On the front of a robot's cast lower arm, a pad is wanted that takes light touches and rubbing, so that neither the paint nor what touches it is marked. It is no travel stop; those are elsewhere. It sits on a flat round boss, 60 mm across, with one M6 thread in its middle, and nothing else limits the space in front. Oil mist, hosing and disinfectant reach it. The yearly need is 1,500.

Soft contact, oil and water point to NBR, pressed in a simple mould. The pad is 62 mm square, so it covers the boss's face across its full width, with 9 mm corners. Its sides taper by 5° to leave the mould, and the top edge is rounded by 3 mm.

One M6 screw holds it. Clamped directly, the rubber would creep and the screw would loosen, so the 10.2 mm hole takes a steel sleeve 5 mm long. The rubber under the washer is 5.5 mm thick, and is squeezed by 0.5 mm before the washer meets the sleeve.

Sleeve, washer and screw head stack up to 5 + 1.6 + 6 = 12.6 mm. A height of 13 mm just sinks the head, in a 14 mm counterbore. With 0.4 mm of cover, a hard blow would reach the steel, which is acceptable for touches only.

CAD program (build123d, mm):

```python
"""Bumper."""

import math
from typing import NamedTuple
from build123d import *

X, Y, Z = Vector(1, 0, 0), Vector(0, 1, 0), Vector(0, 0, 1)
LOWER_ARM = 1280
FOREARM = 1592.5
RANGES = ((-170, 170), (-65, 85), (-180, 70), (-300, 300), (-130, 130), (-360, 360))
LEAD_IN = 0.8
PITCH = {3: 0.5, 4: 0.7, 5: 0.8, 6: 1, 8: 1.25, 10: 1.5, 12: 1.75, 16: 2, 20: 2.5, 24: 3, 36: 2}
CLEARANCE = {3: 3.4, 4: 4.5, 5: 5.5, 6: 6.6, 8: 9, 10: 11, 12: 13.5, 16: 17.5, 20: 22, 24: 30}
HEAD = {3: 5.5, 4: 7, 5: 8.5, 6: 10, 8: 13, 10: 16, 12: 18, 16: 24, 24: 36}  # ISO 4762
SPACER = {6: (6.4, 10, 12)}  # bore, sleeve and ISO 7089 washer of a screw that holds a soft piece
WASHER_T = 1.6
G_HALF, G_QUARTER = 20.95, 13.15  # ISO 228 pipe threads
PITCH |= {G_HALF: 1.814, G_QUARTER: 1.337}
DAMPER_WELL = (21, 23)
TILT_R, TILT_STOP_X, TILT_STOP_Y, TILT_STOP_WIDTH = 96, 120, -44, 56  # where the tilt housing meets its dampers


def spot(x, y, z, way=Z):
    """A place whose own Z points along way; its own X is X, or Y where way lies along X."""
    way = way.normalized()
    across = Y if abs(way.X) > 0.99 else X
    return Location(Plane((x, y, z), x_dir=across - way * across.dot(way), z_dir=way))


def band(bore, d, z0, z1):
    """The profile of a plain ring."""
    return [(bore / 2, z0), (d / 2, z0), (d / 2, z1), (bore / 2, z1)]


class Cut(NamedTuple):
    """A machined feature. Z of each place points out of the metal.

    face: all that lies in the place's plane.  bore: a seat with its lead-in.  drill, ream: plain holes.
    tap: a thread of that depth in a deeper core hole.  spot: a flat for a head, cleared to depth above the place.
    fork: the two pads that face each other across a gap of that depth under the place.  keyway, slot: round-ended, with the length along X.
    """
    kind: str
    places: list
    d: float = 0
    depth: float = 0
    length: float = 0

    @property
    def core(self):
        """Diameter and depth of a thread's core hole."""
        return round(self.d - PITCH[self.d] + 0.01, 1), self.depth + 2 * PITCH[self.d]

    @property
    def profile(self):
        r = self.d / 2
        if self.kind == "spot":
            return band(0, self.d, 0, self.depth)
        if self.kind == "bore":
            return [(0, 0), (r + LEAD_IN, 0), (r, -LEAD_IN), (r, -self.depth), (0, -self.depth)]
        if self.kind == "tap":
            d, deep = self.core
            return [(0, 0), (r, 0), (r, -self.depth), (d / 2, -self.depth), (d / 2, -deep), (0, -deep)]
        return band(0, self.d, -self.depth, 0)


class Bolts(NamedTuple):
    """A set of screws: places under their heads, thread, length, and the thickness that they clamp."""
    places: list
    size: int
    length: float
    grip: float
    sleeved: bool = False  # they hold a soft piece, and clamp through a washer and a steel sleeve
    kind: str = "Screw"

    @property
    def piece(self):
        return f"{self.kind} M{self.size}x{self.length}"

    def seen_from(self, frame):
        return self._replace(places=[frame.inverse() * p for p in self.places])

    def on(self, frame):
        return self._replace(places=[frame * p for p in self.places])

    def clear(self):
        return Cut("drill", self.places, SPACER[self.size][1] + 0.2 if self.sleeved else CLEARANCE[self.size], self.grip + 1)

    def sunk(self, height):
        return Cut("spot", self.places, HEAD[self.size] + 2, height)

    def tapped(self, depth=0):
        mouths = [p * Pos(0, 0, -self.grip) for p in self.places]
        return Cut("tap", mouths, self.size, depth or math.ceil(self.length - self.grip + 2 * PITCH[self.size]))


DAMPER_SEATS = [spot(x, y, z, Y) * Rot(Z=turn) for x, y, z, turn in (
    (131, -140, 205, 33), (-15, -140, 243, -4), (60, -185, LOWER_ARM - 209, 164), (-60, -185, LOWER_ARM - 209, 196))]
DAMPER_BOLTS = Bolts([seat * Pos(0, 0, DAMPER_WELL[1] + 5 + WASHER_T) for seat in DAMPER_SEATS], 6, 16, 5 + WASHER_T, True)
BUMPER_SEAT = spot(213, -256, 698, Vector(12, 0, 1))
BUMPER_BOLT = Bolts([BUMPER_SEAT * Pos(0, 0, 5 + WASHER_T)], 6, 16, 5 + WASHER_T, True)
TILT_STOP, TILT_DAMPER_T = RANGES[4][1] + 1, 20
TILT_DAMPER_SEATS = [Pos(FOREARM, 0, 0) * Rot(Y=s * TILT_STOP) * spot(TILT_STOP_X, TILT_STOP_Y, -s * (TILT_R + TILT_DAMPER_T), Z * s) for s in (1, -1)]
TILT_DAMPER_BOLTS = Bolts([seat * Pos(0, 0, 3 + WASHER_T) for seat in TILT_DAMPER_SEATS], 6, 12, 3 + WASHER_T, True, "Button screw")
BUFFERS = {"Damper": (56, 50, 36, DAMPER_BOLTS), "Bumper": (62, 62, 13, BUMPER_BOLT), "Tilt damper": (32, TILT_STOP_WIDTH, TILT_DAMPER_T, TILT_DAMPER_BOLTS)}
name = "Bumper"
seat = 0

length, width, height, bolts = BUFFERS[name]
with BuildPart() as part:
    with BuildSketch():
        RectangleRounded(length, width, 9)
    extrude(amount=height, taper=5)
    fillet(part.edges().group_by(Axis.Z)[-1], 3)
    with Locations((0, 0, height)):
        CounterBoreHole(bolts.clear().d / 2, HEAD[bolts.size] / 2 + 2, height - seat - 1.1 * (bolts.grip - WASHER_T))  # the washer squeezes it down to the sleeve

result = part.part
```
